Two access openings in the 12 mm front wall of a machine column, each 164 mm wide and 290 high with 30 mm corners, need closing against weld spatter, yet must open for work on earth wires behind them. From the opening's centreline, guide seats stand on the wall from 130 mm on the left and 170 mm on the right, and the end of a gear on a passing carriage sweeps by 13.5 mm in front of the wall. It carries no load, and 40 are wanted a year.

With 13.5 mm to the passing gear, the cover has to be flat and its screws low. A laser-cut plate of 3 mm S235 with M6 button heads stands 6.3 mm off the wall and leaves about 7 mm.

It measures 224 x 350 mm, which laps the opening by 30 mm on every side. That keeps spatter out without a gasket, and the left edge stays 18 mm from the nearer guide seat. Six 6.6 mm holes run along the middle of the lap, 15 mm from both the opening and the cover's edge, so the threads in the wall have metal on both sides.

The corners are rounded to 55 mm. The outer rim is dressed by 0.3 mm on both faces before the cover is painted. Dressing the front alone would leave the back edge sharp from the laser, and fingers grip it each time the cover comes off for the wires to be checked. It needs no folding or welding.

The part in FreeCAD (millimetres):

```python
"""Column cover."""

import FreeCAD as App
import Part
from FreeCAD import Vector


def grid(xs, ys):
    return [(x, y) for x in xs for y in ys]


CLEAR = {4: 4.5, 5: 5.5, 6: 6.6, 8: 9, 10: 11, 12: 13.5, 16: 17.5, 20: 22}  # ISO 273, medium
SHEET_T = 3
EDGE_BREAK = 0.3  # long cut edges that a hand meets are dressed before painting
COLUMN_COVER = (224, 350, 55)
COLUMN_COVER_HOLES = grid((-97, 97), (-105, 105)) + grid((0,), (-160, 160))


def holes(points, diameter):
    return [Part.makeCylinder(diameter / 2, SHEET_T, Vector(x, y, 0)) for x, y in points]


def break_rim(plate, *sides):
    """Dresses the outline of a plate on its underside (0) or its top (-1)."""
    faces = sorted(plate.Faces, key=lambda f: f.CenterOfMass.z)
    return plate.makeChamfer(EDGE_BREAK, [edge for side in sides for edge in faces[side].OuterWire.Edges])


size = COLUMN_COVER
screws = COLUMN_COVER_HOLES

width, height, radius = size
cover = Part.makeBox(width, height, SHEET_T, Vector(-width / 2, -height / 2, 0))
corners = [e for e in cover.Edges if e.BoundBox.ZLength > SHEET_T / 2]
cover = cover.makeFillet(radius, corners)
cover = cover.cut(holes(screws, CLEAR[6]))
cover = break_rim(cover, 0, -1)

result = cover
Part.show(result)
```
